Inside a servo, the angle of the output shaft has to reach a potentiometer on the same axis without lost motion. Taking the output shaft's lower end as datum, that shaft offers a 4 mm stub with a flat 1.4 mm from the axis, from 0 to 2.5 mm up, and the potentiometer a 3 mm shaft with a flat 0.8 mm from the axis, from 0.4 to 3.9 mm down. At mid-travel both flats face the same way. The link stays on the output shaft when this is lifted out through a bearing of 7 mm bore, and lets go of the potentiometer by hand; only the potentiometer's light friction loads it, and 20,000 are needed a year.

One end must hold for good and the other must slide free yet have no play. Acetal springs well and moulds to close sizes, so one small moulding does both.

The upper end is a D socket 2.5 mm deep, 0.1 mm under the stub's size, and is pressed on. The lower end is split by a 1 mm slit into two jaws. They stand 0.15 mm closer than the potentiometer's shaft, so they open as they slide on and take up all play.

The jaws touch only at their noses, 0.4 mm from the end. Behind that they open by 3 degrees, so they grip at a known place. The same taper lets the tool's two D-shaped pins meet at the noses and draw out either way.

The sleeve is 6.4 mm outside and the jaws 5.2 mm, so the part passes the 7 mm bearing. It is 6 mm long and stops 0.4 mm short of the potentiometer's shoulder.

The model, in CadQuery:

```python
"""Coupler. A sleeve with a D socket for the output shaft's stub, and two jaws for the potentiometer's D shaft; z = 0 is the jaws' end."""

import math
import cadquery as cq

EDGE = 0.2
DRIVE_D, DRIVE_FLAT, DRIVE_L = 4, 1.4, 2.5  # stub for the coupler
COUPLER_D, JAW_D, JAW_L, JAW_SLIT = 6.4, 5.2, 3.5, 1  # it passes through the lower bearing
COUPLER_PRESS, JAW_GRIP = 0.1, 0.15  # pressed on the stub; its sprung jaws slide onto the potentiometer's shaft without play
JAW_NOSE, JAW_TAPER = 0.4, 3  # the jaws bear only this far from their end, and open toward their root
COUPLER_GAP = 0.4
POT_SHAFT_D = 3
POT_FLAT = 0.8


def turned(profile):
    """A round body from its half section of (diameter, z) points."""
    return (
        cq.Workplane("XZ")
        .polyline([(d / 2, z) for d, z in profile])
        .close()
        .revolve(360, (0, 0, 0), (0, 1, 0))
    )


def d_shaft(diameter, flat, z, length):
    """A round shaft from height z with a flat toward -y, that far from the axis."""
    beyond_flat = cq.Workplane("XY", origin=(0, -flat - diameter, z)).box(
        2 * diameter, diameter, length, centered=(True, False, False)
    )
    return cq.Workplane("XY", origin=(0, 0, z)).circle(diameter / 2).extrude(length).cut(beyond_flat)


def jaw_room(height, angle):
    """The room between the coupler's jaws, which opens by angle from their noses over height, up or down."""
    spread = abs(height) * math.tan(math.radians(angle))
    end = JAW_NOSE + height
    flat = JAW_GRIP / 2 - POT_FLAT
    cone = turned(
        [(0, JAW_NOSE), (POT_SHAFT_D, JAW_NOSE), (POT_SHAFT_D + 2 * spread, end), (0, end)]
    ).translate((0, -JAW_GRIP / 2, 0))
    inside_flat = (
        cq.Workplane("YZ")
        .polyline([(flat, JAW_NOSE), (POT_SHAFT_D, JAW_NOSE), (POT_SHAFT_D, end), (flat - spread, end)])
        .close()
        .extrude(POT_SHAFT_D, both=True)
    )
    return cone.intersect(inside_flat)


jaw_length = JAW_L - COUPLER_GAP
coupler = (
    turned([(0, 0), (JAW_D, 0), (JAW_D, JAW_L - 1), (COUPLER_D, JAW_L - COUPLER_GAP), (COUPLER_D, JAW_L + DRIVE_L), (0, JAW_L + DRIVE_L)])
    .cut(jaw_room(-JAW_NOSE, 45))
    .cut(jaw_room(JAW_L - JAW_NOSE, JAW_TAPER))
    .cut(d_shaft(DRIVE_D - COUPLER_PRESS, DRIVE_FLAT - COUPLER_PRESS / 2, JAW_L, DRIVE_L))
)
socket_rim = coupler.faces(">Z").val().innerWires()[0].Edges()
coupler = coupler.newObject(socket_rim).chamfer(2 * EDGE)
coupler = coupler.cut(
    cq.Workplane("XY").box(COUPLER_D + 1, JAW_SLIT, jaw_length, centered=(True, True, False))
)

result = coupler
```
